The display of a toy transmitter lies behind a loose clear pane. This piece frames it and keeps the pane in. Datum: middle of the case at its foot, x right, y up, in mm.

- Console face: flat from y 5.9 to y 44.3, and beyond x ±47.
- Pane: 43.4 x 30.8, centred at (0, 24.5), lying flush with the console in a rebate. The display's picture needs 40 x 27.4 of it.
- Round key pad at (-42.6, 25), its opening 14.65 in radius. The keys move and must not rub.
- Three small keys at x 49.3, openings 3.85 in radius.
- The display's edges should be hidden and the front should look dark round it.
- Thumbs wipe over it daily. No fastener may show. 100,000 a year.

Framing, hiding and holding can all be done by one flat film. I use black polycarbonate, 0.3 mm thick, with an adhesive back. It stands wiping thumbs, and a steel-rule die cuts the whole outline in one stroke, with far cheaper tooling than a mould.

The film is 87 x 37 mm, centred on the pane. Its window is 40 x 27.4 mm, so it overlaps the pane by 1.7 mm on every side. That strip keeps the pane in its rebate and covers the display's edge. Beyond the pane the film sticks to the console.

On the right it ends at x 43.5, about 2 mm short of the small keys. On the left it would run across the round pad, so a bite of 15.2 mm radius is cut there, 0.55 mm outside the pad's opening. This leaves two narrow horns, 2.8 and 3.8 mm wide at their thinnest, which are the places most likely to lift. The rectangle's four corners are rounded by 1 mm against peeling. The bite leaves one more corner on each horn, at the film's left edge. Left sharp, these two would be the first to peel, so they are rounded by 1 mm too.

CAD program (CadQuery, mm):

```python
"""Fascia. Black film on the console, round the display's window."""

import cadquery as cq

FASCIA, FASCIA_THICK, WINDOW, WINDOW_Y = (87, 37), 0.3, (40, 27.4), 24.5
PAD_AT = (-42.6, 25)
PAD_R = (5.3, 14.4)

window = (
    cq.Workplane("XY", origin=(0, WINDOW_Y, 0))
    .rect(*WINDOW)
    .extrude(FASCIA_THICK)
    .edges("|Z")
    .fillet(0.6)
)
bite = cq.Workplane("XY").center(*PAD_AT).circle(PAD_R[1] + 0.8).extrude(FASCIA_THICK)

fascia = (
    cq.Workplane("XY", origin=(0, WINDOW_Y, 0))
    .rect(*FASCIA)
    .extrude(FASCIA_THICK)
    .edges("|Z")
    .fillet(1)
    .cut(window)
    .cut(bite)
)

# The bite's two corners at the left edge, rounded against peeling
fascia = (
    fascia.edges("|Z and <X")
    .filter(lambda e: abs(e.Center().y - PAD_AT[1]) < PAD_R[1] + 0.8)
    .fillet(1)
)

result = fascia
```
